Forty of these a year tension the drive chains of a pipe crawler. Each one presses down on the upper run of a 05B-1 chain, which is 8.6 mm wide over its pins. Where it presses, the run is flat for two 8 mm pitches, then climbs at about 11° on one side and 2° on the other. Two M5 screws, 14 mm apart along the chain, come down through the deck and push the part from above; they are turned from outside. The deck's underside is 12.4 mm above the running face in the working position. The side wall is 5.5 mm from the chain's centre line, and a cable tray 5.5 mm from it on the other side. With the chain at its 955 N peak, the part takes about 210 N upward.

A sliding shoe takes less height than a sprung idler wheel, and there are only 12.4 mm under the deck. Acetal runs on the steel link plates without wearing them. Milling from strip suits 40 a year.

The shoe is 9 mm wide, which leaves 1 mm on each side, and 9 mm high, which leaves 3.4 mm to back it off. Its flat is 14 mm long, just inside the chain's two straight pitches. At each end the face slopes up by 2 mm in 7 mm. That is 16°, steeper than the new chain's 11°, so at first no edge digs in. But 1 mm of wear in the chain's length lets the shoe down about 4 mm and brings the steep side to about 16°; from then on the links bear on the end edge, and a sharp one would dig in. So both end edges are rounded to a 3 mm radius, over which the links slide.

Two sockets, 6 mm deep, take the screw tips and leave 3 mm of acetal over the chain. They grip the M5 screws lightly: the screws can turn, yet the shoe hangs on them when the deck is lifted. M5 threads measure 4.83 to 4.98 mm across, so in a 4.9 mm socket a thin one would be 0.07 mm loose and drop the shoe. The sockets are drilled 4.8 mm, which grips every screw, by 0.03 to 0.18 mm. The screws stand over the ends of the flat, where the chain bends, so at its peak the one on the 11° side pushes with about 180 N and the other with about 30 N.

The part in build123d (millimetres):

```python
"""Chain shoe. Two jack screws in the deck press it on the chain's upper run; z = 0 is its running face."""

from build123d import *

LEAD = 0.5  # lead-in chamfer
RAIL_W = 9
SHOE_L = 28
SHOE_H = 9
SHOE_NOSE = (7, 2)
SHOE_EDGE = 3  # radius of the end edges, on which a worn chain bears
SHOE_SCREWS = 14
SHOE_SOCKET = (4.8, 6)  # grips the thinnest M5 thread, 4.83 across
DOWN = (Align.CENTER, Align.CENTER, Align.MAX)


def drilled(d, deep):
    """A hole that goes down from each current location."""
    Cylinder(d / 2, deep, align=DOWN, mode=Mode.SUBTRACT)


def bored(d, deep, lead=LEAD):
    """A seat with a lead-in."""
    drilled(d, deep)
    Cone(d / 2, d / 2 + lead, lead, align=DOWN, mode=Mode.SUBTRACT)


SHOE_HOLES = [(0, j * SHOE_SCREWS / 2) for j in (-1, 1)]

with BuildPart() as shoe:
    with BuildSketch(Plane.YZ) as side:
        with BuildLine():
            Polyline((SHOE_L / 2 - SHOE_NOSE[0], 0), (SHOE_L / 2, SHOE_NOSE[1]), (SHOE_L / 2, SHOE_H), (-SHOE_L / 2, SHOE_H), (-SHOE_L / 2, SHOE_NOSE[1]), (SHOE_NOSE[0] - SHOE_L / 2, 0), close=True)
        make_face()
        fillet(side.vertices().group_by(Axis.Y)[1], SHOE_EDGE)
    extrude(amount=RAIL_W / 2, both=True)
    with Locations(*[(x, y, SHOE_H) for x, y in SHOE_HOLES]):
        bored(*SHOE_SOCKET)

result = shoe.part
```
